- Job: the last mechanical stop of a robot's upright first axis. It hangs from the turning table and meets a fixed lug.
- Datum: the table's top face; depths are measured downward.
- Seat in the table: a 47 mm counterbore to 5 mm, then a 40 mm bore to 46 mm. The bore stands 152 mm from the joint's axis.
- A washer lying on the top face, its edge 19 mm from the bore's centre, keeps the pin down.
- The lug, 32 mm wide, spans depths of 58 to 96 mm. Iron floor lies at 96 mm.
- Below the table the pin carries an elastic sleeve, glued to it, 39 mm outside and 44 mm long, with a wall of at least 6 mm.
- Load: the drive's peak of 2,400 N m, without bending. A crash at full speed may bend the pin; it must then come out upward.
- Dry, enclosed space. 400 a year.

On a 149 mm lever, at the lug's side, the peak torque presses with 2,400 / 0.149 = 16.1 kN. The pin ends at 90 mm, 6 mm above the floor, so the lug touches it between 58 and 90 mm, on average 28 mm below the table.

A 25 mm core leaves the sleeve a 7 mm wall and is stressed to 16,100 × 28 / 1,527 = 295 MPa. Quenched and tempered 42CrMo4 takes that with ample reserve. In a crash it should bend rather than snap. A sharp corner between core and shank, just where the bending is greatest, could start a crack, so this corner has a radius of 2 mm. Beside the sleeve, the radius would need a 2 mm chamfer in the sleeve's bore and leave the wall 5 mm there, 1 mm too thin. The shank therefore begins 2 mm up inside the table's bore, at a depth of 44 mm, and the radius ends where the sleeve begins. The pin is turned from bar.

Above the core a 40 mm shank fills the rest of the bore. A 46 mm head, 5 mm thick, lies flush in the counterbore, where the washer overlaps it by 4 mm. The sleeve is thinner than the bore, so a straight pin and its sleeve come up together. A bent pin does so only while its end is less than (40 − 25) / 2 = 7.5 mm out of line, a bend of about 10°, and its sleeve is squeezed or torn on the way. Bent further, it jams and misses the brief: the table must then be lifted off and the bent end sawn off from below, before the shank is drawn up. An M10 thread, 18 mm deep from the top of the head, takes the puller.

CAD program (build123d, mm):

```python
"""J1 stop pin, upright with its lower end on z = 0; the table's top face is at z = 90. LUG_PLINTH, TABLE_WEB_TOP and PIN_BOSS_UNDER are heights above the robot's foot."""

import math
from dataclasses import dataclass
from build123d import *

Z = Vector(0, 0, 1)
CENTRE = [(0, 0)]
PITCH = {3: 0.5, 4: 0.7, 5: 0.8, 6: 1, 8: 1.25, 10: 1.5, 12: 1.75, 14: 2, 20: 1.5, 32: 1.5}  # M20 and M32 to EN 60423, for glands
DRILL_POINT = 0.3  # of the diameter


def at_z(z, spots):
    return [Vector(u, v, z) for u, v in spots]


def spun(profile, axis=Z, origin=(0, 0, 0)):
    """A body of revolution from points (radius, height)."""
    section = Face(Wire.make_polygon([(radius, 0, height) for radius, height in profile]))
    return Solid.revolve(section, 360, Axis.Z).moved(Plane(origin, z_dir=axis).location)


@dataclass
class Turned:
    """A turned shape along z. Outside and inside are steps (diameter, up to z) from start; outer corners are chamfered, but not at grooves."""
    start: float
    outside: list
    inside: list = ()
    edge: float = 0.5

    def side(self, steps, way):
        points, z = [], self.start
        grooves = [n for n in range(1, len(steps) - 1) if steps[n - 1][0] == steps[n + 1][0] > steps[n][0] and way > 0]
        for k, (d, end) in enumerate(steps):
            r = d / 2
            rise = [way * (d - steps[n][0]) / 2 if 0 <= n < len(steps) else math.inf for n in (k - 1, k + 1)]
            first, last = (self.edge * (step >= self.edge + 0.2 and n not in grooves) for step, n in zip(rise, (k - 1, k + 1)))
            points += [(r - way * first, z), (r, z + first), (r, end - last), (r - way * last, end)]
            z = end
        return list(dict.fromkeys(points))

    @property
    def end(self):
        return self.outside[-1][1]

    @property
    def outer(self):
        return self.side(self.outside, 1)

    @property
    def inner(self):
        return self.side(self.inside, -1) if self.inside else [(0, self.start), (0, self.end)]


def turn(shape, mode=Mode.ADD):
    with BuildSketch(Plane.XZ) as section:
        Polygon(*shape.outer, *shape.inner[::-1], align=None)
    revolve(section.sketch, Axis.Z, mode=mode)


def tube(outside, bore, start, end, edge=0):
    return Turned(start, [(outside, end)], [(bore, end)], edge)


@dataclass
class Drilled:
    points: list
    out: Vector
    d: float
    depth: float
    above: float = 0

    def profile(self):
        return [(0, -self.depth - DRILL_POINT * self.d), (self.d / 2, -self.depth), (self.d / 2, self.above), (0, self.above)]


@dataclass
class Reamed:
    """An H7 hole, drilled 0.2 under and 2 deeper."""
    points: list
    out: Vector
    d: float
    depth: float
    above: float = 0

    @property
    def core(self):
        return Drilled(self.points, self.out, self.d - 0.2, self.depth + 2)

    def profile(self):
        return [*self.core.profile()[:2], (self.core.d / 2, -self.depth), (self.d / 2, -self.depth), (self.d / 2, self.above), (0, self.above)]


class Tapped(Reamed):
    """A metric thread, drilled two pitches deeper."""

    @property
    def core(self):
        return Drilled(self.points, self.out, round(self.d - PITCH[self.d] + 0.01, 1), self.depth + 2 * PITCH[self.d], self.above)


def machine(*features):
    for feature in features:
        add([spun(feature.profile(), feature.out, point) for point in feature.points], mode=Mode.SUBTRACT, clean=False)


PLAY = 0.04
LUG_PLINTH = 84
TABLE_WEB_TOP = 180
J1_PIN_D = 40
J1_PIN_HEAD = 46
J1_PIN_SUNK = 5
J1_PIN_ROUND = 2  # between core and shank; it lies in the table's bore, clear of the sleeve
PIN_BOSS_UNDER = 134
J1_BUFFER = tube(J1_PIN_D - 1, 25, 0, PIN_BOSS_UNDER - LUG_PLINTH - 6)
J1_PIN_LONG = J1_BUFFER.end + TABLE_WEB_TOP - PIN_BOSS_UNDER
J1_STOP_PIN = Turned(0, [(J1_BUFFER.inside[0][0] - PLAY, J1_BUFFER.end + J1_PIN_ROUND), (J1_PIN_D - PLAY, J1_PIN_LONG - J1_PIN_SUNK), (J1_PIN_HEAD, J1_PIN_LONG)])
PULLER_THREAD = Tapped(at_z(J1_PIN_LONG, CENTRE), Z, 10, 18)

with BuildPart() as pin:
    turn(J1_STOP_PIN)
    fillet(pin.edges().filter_by(lambda e: abs(e.length - math.pi * J1_STOP_PIN.outside[0][0]) < 1e-3 and e.center().Z > J1_BUFFER.end), J1_PIN_ROUND)
    machine(PULLER_THREAD)

result = pin.part
```
